One shaft tilts both camera pods of an outdoor robot together and takes two 2 mm cables to each. From the head's middle, bearings of 20 mm bore sit from 52 to 61 mm on each side and rubber seals from 63 to 68; a drive hub with a 4 × 4 × 14 key fills -52 to -28, an encoder ring of 25 mm bore lies from 45 to 52, and a spring washer 1.5 mm high presses on the bearing beside it. Each pod's hub slides on from outside with an O-ring at 75 to 77 mm, stops on the shaft's end at 89 and has an M6 set screw at 85; the drive slips at 11 N m, a pod weighs up to 2.5 kg at 121 mm, and 200 shafts are needed yearly.

Seals and O-rings bear on bare metal in the rain, so I choose 303 stainless, which also turns well, and start from solid bar. The bore is drilled from both ends, 89 mm or about 8 diameters deep each.

The 11 mm bore takes the cables, which enter by a 10 mm cross hole 30 mm from the middle and go both ways. A larger bore would weaken the key's seat: 2.5 mm deep, it leaves 2 mm of wall.

Between -28 and 50.5 mm the shaft is 25 mm thick. That collar stops the drive hub at one end, backs the spring washer at the other and carries the encoder ring.

The last 8 mm at each end are 18 mm thick, with a flat for the set screw. Seals and O-rings thus pass over the flats' edges without touching them, and a short cone leads them up to 20 mm. If one pod took the full 11 N m, these ends would see about 11 MPa of shear.

The model, in FreeCAD:

```python
"""Tilt shaft."""

import FreeCAD as App
import Part
from FreeCAD import Vector

HEAD_Y = 62
PLATE_SPIGOT = 2
PLATE_BOSS = 8
PLATE_Y = HEAD_Y - PLATE_SPIGOT
TILT_BEARING = (20, 37, 9)
SHOULDER_D = 25
SHAFT_BORE = 11
SHAFT_END = 89
FLAT = 0.5
FLAT_L = 6
CABLE_Y = 30
CABLE_HOLE = 10
STUB_D, STUB_L, STUB_CONE = 18, 8, 2  # the flats lie on thinner ends, so that seals and O-rings pass clear of them
SHAFT_D = TILT_BEARING[0]
WAVE_GAP = 1.5
WORM_Z = 17
GEAR_W = 10
GEAR_HUB_L = 10
GEAR_NOSE = 4
GEAR_KEY = (4, 14)
GEAR_KEY_SEAT = 2.5


def half_section(points):
    """Radius and height, to be turned about z."""
    corners = [Vector(r, 0, z) for r, z in points]
    return Part.Face(Part.makePolygon([*corners, corners[0]]))


GEAR_SEAT, GEAR_TOP = WORM_Z - GEAR_W / 2 - GEAR_NOSE, WORM_Z + GEAR_W / 2 + GEAR_HUB_L
GEAR_KEY_Z = (GEAR_SEAT + GEAR_TOP) / 2


def key_outline(z, tight=0.02):
    """On the floor of its P9 seat, which faces -x."""
    x = GEAR_KEY_SEAT - SHAFT_D / 2
    r = (GEAR_KEY[0] - tight) / 2
    h = GEAR_KEY[1] / 2
    low, high = z - h + r, z + h - r
    return Part.Face(Part.Wire([
        Part.LineSegment(Vector(x, r, low), Vector(x, r, high)).toShape(),
        Part.Arc(Vector(x, r, high), Vector(x, 0, z + h), Vector(x, -r, high)).toShape(),
        Part.LineSegment(Vector(x, -r, high), Vector(x, -r, low)).toShape(),
        Part.Arc(Vector(x, -r, low), Vector(x, 0, z - h), Vector(x, r, low)).toShape(),
    ]))


SHAFT_SHOULDERS = (GEAR_TOP - PLATE_Y, PLATE_Y - PLATE_BOSS - WAVE_GAP)
SHAFT_FLATS = [side * (SHAFT_END - STUB_L / 2) for side in (-1, 1)]

journal, stub, collar, (a, b) = SHAFT_D / 2 - 0.005, STUB_D / 2 - 0.01, SHOULDER_D / 2, SHAFT_SHOULDERS
end = [(journal, SHAFT_END - STUB_L - STUB_CONE), (stub, SHAFT_END - STUB_L), (stub, SHAFT_END - 0.4), (stub - 0.4, SHAFT_END), (SHAFT_BORE / 2, SHAFT_END)]
profile = half_section([*[(r, -z) for r, z in reversed(end)], (journal, a), (collar - 0.4, a), (collar, a + 0.4), (collar, b - 0.4), (collar - 0.4, b), (journal, b), *end])
shaft = profile.revolve(Vector(0, 0, 0), Vector(0, 0, 1), 360)
for z in SHAFT_FLATS:
    shaft = shaft.cut(Part.makeBox(2 * FLAT, STUB_D, FLAT_L, Vector(-STUB_D / 2 - FLAT, -STUB_D / 2, z - FLAT_L / 2)))
shaft = shaft.cut(key_outline(GEAR_KEY_Z - PLATE_Y).extrude(Vector(-GEAR_KEY[0], 0, 0)))
shaft = shaft.cut(Part.makeCylinder(CABLE_HOLE / 2, collar, Vector(0, -collar, CABLE_Y), Vector(0, 1, 0)))  # the cameras' cables enter here

result = shaft
Part.show(result)
```
